Four magnets have to be held on the shaft of a see-through teaching motor, 1,000 a year. The hub that does it must not disturb their field.

Datum: the shaft's axis and the rotor's middle.
- Shaft: 2.99 mm, with a flat 6 mm long at the middle, 1.2 mm from the axis. An M3 x 8 set screw bears on it, and the hub is also bonded.
- Magnets: blocks 12 x 10 x 3, 12 along the shaft, evenly spaced, outer faces 12.1 mm from the axis.
- Band: 28 mm tube with a 27 mm bore, 12 long, glued over everything, set screw included.
- Sleeves: 5 mm across and 9.9 long, one against each face. Hub and sleeves run between bearing flanges 31 mm apart, with 0.2 mm end float.
- At 2,700 rpm each magnet pulls outward with 2.3 N; torque is at most 0.02 Nm.

End float fixes the length: 31 - 2 x 9.9 - 0.2 = 11 mm. Sheet can't give that directly, since 12 mm acrylic may be 0.6 mm out, three times the float. So the hub is laser cut from 12 mm clear acrylic, which is non-magnetic, then faced to 11 on the lathe and reamed to 3.03 mm true to its rim.

Each magnet sits in an open notch 10.4 mm wide, with its floor 9.1 mm from the axis. The notch walls take the torque, and glue and band hold the magnet in. At 26.6 mm across, the hub leaves 0.2 mm all round for glue under the band.

Between the notches the acrylic is 5.5 mm wide at its neck. The M3 thread runs through one of these necks to the bore, and the 8 mm screw ends about 4 mm below the rim, clear of the band.

The model, in OpenSCAD:

```openscad
// Rotor hub, its axis on Z and one face at z = 0, so the rotor's middle is at z = 5.5.

$fn = 96;

slot_play = 0.4;
band_d = 28;
band_wall = 0.5;
band_play = 0.4;
hub_d = band_d - 2 * band_wall - band_play;
hub_t = 11;
hub_bore = 3.03;
hub_screw_angle = 45;
magnet_w = 10;
magnet_t = 3;
magnet_r = 9.1;

eps = 0.01;

// A blind thread under z = 0, with its tap drill two pitches deeper.
module tapped_hole(d, pitch, depth) {
    translate([0, 0, -depth])
        cylinder(d = d, h = depth + eps);
    translate([0, 0, -(depth + 2 * pitch)])
        cylinder(d = d - pitch, h = depth + 2 * pitch + eps);
}

module hub() {
    difference() {
        linear_extrude(hub_t)
            difference() {
                circle(d = hub_d);
                circle(d = hub_bore);
                for (i = [0:3])
                    rotate(hub_screw_angle + i * 90)
                        translate([magnet_r + magnet_t, 0])
                            square([2 * magnet_t, magnet_w + slot_play], center = true);
            }
        translate([hub_d / 2, 0, hub_t / 2])
            rotate([0, 90, 0])
                tapped_hole(3, 0.5, hub_d / 2 - 1);
    }
}

hub();
```
